Inside the plastic grip of a steriliser's door handle we need a stiff arm that turns the latch shaft. Positions are from the shaft's axis, and from the height of its cross hole.

The upright shaft is 13.96 mm thick and ends 7.5 mm below its cross hole, which is 5 mm and runs front to back. The grip has two posts, 34 and 89 mm to the left at the hole's height. Their ends lie 3 mm in front of the axis and have 2.8 mm pilot holes. A slot for an M3 screw lies in the grip's floor, 33 mm down, 10 mm left and 5 mm in front; the grip's heel, whose ribs end 7.5 mm down, must be held there.

Free room: 12.5 mm round the axis and to the front, 115 mm to the left and 21 mm up.

Fingers pull forward with up to 100 N, 92.5 mm left of the axis. We make 1,500 handles a year.

The arm turns a pull of 100 N into 100 × 92.5 mm = 9.25 N·m at the shaft, in a space too narrow for a thick plastic beam. I cut it from 15 mm S355 plate, so that eye and arm are one outline, and plate it with zinc.

The eye is 22 mm across, which leaves 1.5 mm inside the grip. Its bore is reamed to 14 mm, and a 5 mm spring pin through the cross hole takes the torque: 9,250 / 14 = 660 N on each side.

The arm is 15 mm high and 8 mm deep. Its front face lies 3 mm before the axis, against the grip's posts. Two 3.8 mm holes let 3.5 mm screws pass into them from behind. The inner hole is the weakest place: 100 N × 58.5 mm / 119 mm³ = 49 MPa, far below yield.

An M3 thread, 6 mm deep in the underside, takes the heel screw. The arm ends 8 mm past the outer hole.

CAD program (CadQuery, mm):

```python
"""Lever, about the shaft's axis: x to the right, y to the back, z up from its underside, 7.5 mm below the cross hole.

STUB, LATCH, LEVER_Y and LEVER_SCREW_X are places in the whole cabinet; LATCH is the shaft's axis.
"""

import cadquery as cq

STUB = (329, -52)  # the screw head under the handle
LATCH = (339, -47)
SHAFT_D = 14
CROSS_PIN = 5
EYE_R = 11
LEVER_T = 15
LEVER_Y = (-50, -42)
LEVER_SCREW_X = (250, 305)


def tapped(d, core, thread, depth, point):
    """Cutter for a tapped blind hole, upwards from point, that ends in the drill's point."""
    return (
        cq.Workplane("XZ", origin=point)
        .polyline([
            (0, 0),
            (d / 2, 0),
            (d / 2, thread),
            (core / 2, thread),
            (core / 2, depth),
            (0, depth + 0.3 * core),
        ])
        .close()
        .revolve(360, (0, 0, 0), (0, 1, 0))
    )


front, rear = (y - LATCH[1] for y in LEVER_Y)
end = LEVER_SCREW_X[0] - 8 - LATCH[0]

arm = (
    cq.Workplane("XY")
    .polyline([(end, front), (-26, front), (-14, -9.5), (0, -EYE_R), (0, EYE_R), (-26, rear), (end, rear)])
    .close()
    .extrude(LEVER_T)
)
lever = (
    cq.Workplane("XY")
    .circle(EYE_R)
    .extrude(LEVER_T)
    .union(arm)
    .faces(">Z")
    .workplane(origin=(0, 0, 0))
    .hole(SHAFT_D)
)

side = cq.Workplane("XZ", origin=(0, -EYE_R, LEVER_T / 2))
lever = lever.copyWorkplane(side).hole(CROSS_PIN)
lever = lever.copyWorkplane(side).pushPoints([(x - LATCH[0], 0) for x in LEVER_SCREW_X]).hole(3.8)

result = lever.cut(tapped(3, 2.5, 6, 8, (STUB[0] - LATCH[0], STUB[1] - LATCH[1], 0)))
```
